A touch switch stands in front of a circuit board, and one of its flat tabs needs an electrical connection to a 1.0 mm hole in the board. Measured from the hole at the board's front face, the tab lies parallel to the board, 0.8 mm thick, with its underside 10.9 mm up. It covers the hole: its outer long edge, the one open to reach, is 2.8 mm to one side on one switch and 3.5 mm on the other, and the same part must suit both. The board is 1.6 mm thick and is soldered from behind. Current is under 1 mA, but the robot is knocked about by students. Sixty are needed a year.

The hole lies under the tab, so a straight wire would meet the tab's underside, where an iron can hardly reach. This link steps round the edge and hooks over the top.

It is 0.6 mm copper wire, tinned for soldering, with three square bends of 1 mm radius, all in one plane. It rises to 8 mm, runs 4.2 mm sideways, climbs past the tab's edge and comes back over it at 12 mm. The upright after the 4.2 mm step clears the farther edge by 0.4 mm and the nearer by 1.1 mm, so one part fits both switches. At the farther edge the top bend rides on the tab's upper corner and lifts the wire by less than 0.1 mm, which the solder fills. The end lies on the tab's upper face for about 3 mm, open to the iron. The hook is 3.4 mm wide inside and does not grip the 0.8 mm tab, so the wire is held down on it until the solder has set.

The lower end passes through the board and stands 1.2 mm out of the back for its joint. Sixty a year are bent on a simple hand jig.

The model, in CadQuery:

```python
"""Wire link. Tinned wire from the board, hooked over the edge of a switch's NO tab."""

import cadquery as cq

PIN_TAIL = 2.8
LEAD_D = 0.6
SWITCH_H = 15.7
SWITCH_BACK = 7.2
SWITCH_FRONT = SWITCH_BACK + SWITCH_H
TAB_T = 0.8
NO_Z = SWITCH_FRONT - 11.6
LINK_R = 1
LINK_HOOK = 4.2
LINK_KNEE = 8
LINK_Z = NO_Z + TAB_T / 2 + LEAD_D / 2

path = (
    cq.Workplane("YZ")
    .moveTo(0, -PIN_TAIL)
    .lineTo(0, LINK_KNEE - LINK_R)
    .tangentArcPoint((LINK_R, LINK_R))
    .lineTo(LINK_HOOK - LINK_R, LINK_KNEE)
    .tangentArcPoint((LINK_R, LINK_R))
    .lineTo(LINK_HOOK, LINK_Z - LINK_R)
    .tangentArcPoint((-LINK_R, LINK_R))
    .lineTo(0, LINK_Z)
)

link = cq.Workplane("XY", origin=(0, 0, -PIN_TAIL)).circle(LEAD_D / 2).sweep(path)

result = link
```
